- Sits between the inner rings of two taper bearings in a rod's eye. Its width sets their preload.
- Datum: the eye's middle plane.
- Pin: Ø30, pushed in blind after the bearings, with a 0.8 mm chamfer.
- Inner rings: they end 4 mm each side of the datum. Outside Ø36 their cages may stand up to 3 mm into the gap.
- Eye: a shoulder with a Ø48 bore surrounds the ring.
- A nut clamps the whole stack with about 20 kN. The ring may not yield or wear, or the preload is lost.
- Six in each robot, so 1,800 a year.
- Grease inside, sealed on both sides.

Preload hangs on one dimension, so the ring is a plain stop between the inner rings, 8 mm wide nominally. Its faces are ground, and the exact width is chosen at fitting.

The bore is 30.1 mm and slides over the pin. Left loose in the eye, though, the ring would drop and the pin would miss it. A Ø47 collar in its middle prevents that: it lies 0.5 mm off the shoulder's bore, and the pin's chamfer lifts it the rest.

A full-width collar would rub on the cages. So both ends are stepped down to Ø36 for 3 mm, and only a 2 mm band keeps the full diameter.

After edge breaks the end faces have about 200 mm². 20 kN makes 100 MPa there, which hardened 100Cr6 bears without setting.

The part in CadQuery (millimetres):

```python
"""Pin setting ring. z = 0 is one end face; the eye's middle plane lies at z = 4."""

import cadquery as cq

RIB, ROD_RIB_BORE = 4, 48  # half the shoulder between two bearing cups, and its bore
RING_CAGE = 3  # room for a taper bearing's cage behind its cup

bore, od, width = 30.1, ROD_RIB_BORE - 1, 2 * RIB
end_d, end_l = 36, RING_CAGE
edge = 0.5

collar = (
    cq.Workplane("XY", origin=(0, 0, end_l))
    .circle(od / 2)
    .circle(bore / 2)
    .extrude(width - 2 * end_l)
    .edges("%CIRCLE")
    .edges(cq.selectors.RadiusNthSelector(-1))
    .chamfer(edge)
)

spacer = (
    cq.Workplane("XY")
    .circle(end_d / 2)
    .circle(bore / 2)
    .extrude(width)
    .union(collar)
)

# the corners where the ends meet the collar
spacer = (
    spacer.faces("|Z")
    .faces("not(<Z or >Z)")
    .edges(cq.selectors.RadiusNthSelector(0))
    .fillet(0.8)
)

result = spacer.faces("<Z or >Z").edges().chamfer(edge)
```
